A track tensioner on a small robot has its fork at the front of the pod and its adjusting screw at the tail. A link is needed between them that turns with the screw and so moves the fork.

All distances are along the common axis, forward from the front face of the tail wall.

- An M5 screw comes through the tail wall and reaches to 16.8 mm. It carries a nut 4.7 mm thick against the wall, and the link is jammed on that nut.
- The fork's M5 rod, which cannot turn, points rearward. Its tip is at 204 mm as set, and moves between 199.6 and 214 mm.
- A bulkhead from 217.2 to 219.1 mm, with a 9.8 mm hole, steadies the link's front end.
- Road wheels turn 8.5 mm below the axis.
- Thrust is 150 N in compression. Both threads have 0.8 mm pitch.
- Indoor use; 1,000 a year.

The link is a long nut, so hexagon bar is the natural stock: it is sawn to length, faced and tapped, and a spanner can hold it while the rear screw is jammed. At 7.94 mm across flats it measures 9.17 mm over its corners, which turn in the 9.8 mm hole and clear the wheels by 3.9 mm.

Aluminium 6061-T6 is stiff enough. With pinned ends the bar would buckle at about 3,400 N, against 150 N of thrust.

The length of 218 mm puts the front end at 222.7 mm, 3.6 mm beyond the bulkhead. The rod then has 18.6 mm of thread as set, and still 8.6 mm with the fork fully forward. Fully back it enters 23.1 mm, so the thread is 25 mm deep. Both ends are tapped alike, and the sleeve fits either way round.

The part in CadQuery (millimetres):

```python
"""Tension sleeve. Hexagon bar, tapped M5 alike at both ends.
Z = 0 is its front end, 222.7 mm forward of the tail wall's front face, and Z points to the rear."""

from math import radians, sqrt, tan
import cadquery as cq

TENSION_AF = 7.938
TENSION_L = 218
TENSION_THREAD_L = 25
TENSION_DRILL_L = 28
TENSION_FACE_D = 7.8


def drill_hole(d, depth, point):
    """A blind hole from Z = 0 upward, full to depth, that ends in the drill's point."""
    return (
        cq.Workplane("XZ")
        .polyline([(0, 0), (d / 2, 0), (d / 2, depth), (0, depth + d / 2 / tan(radians(point / 2)))])
        .close()
        .revolve(360, (0, 0, 0), (0, 1, 0))
    )


core, corner = drill_hole(4.2, TENSION_DRILL_L, 140), TENSION_AF / sqrt(3)
tapped = core.union(cq.Workplane("XY").circle(2.5).extrude(TENSION_THREAD_L))
hexagon = cq.Workplane("XY").polygon(6, 2 * corner).extrude(TENSION_L)

sleeve = (
    cq.Workplane("XY")
    .circle(corner + 0.1)
    .extrude(TENSION_L)
    .edges("%CIRCLE")
    .chamfer(corner + 0.1 - TENSION_FACE_D / 2)
    .intersect(hexagon)
    .cut(tapped)
    .cut(tapped.rotate((0, 0, 0), (1, 0, 0), 180).translate((0, 0, TENSION_L)))
)

result = sleeve
```
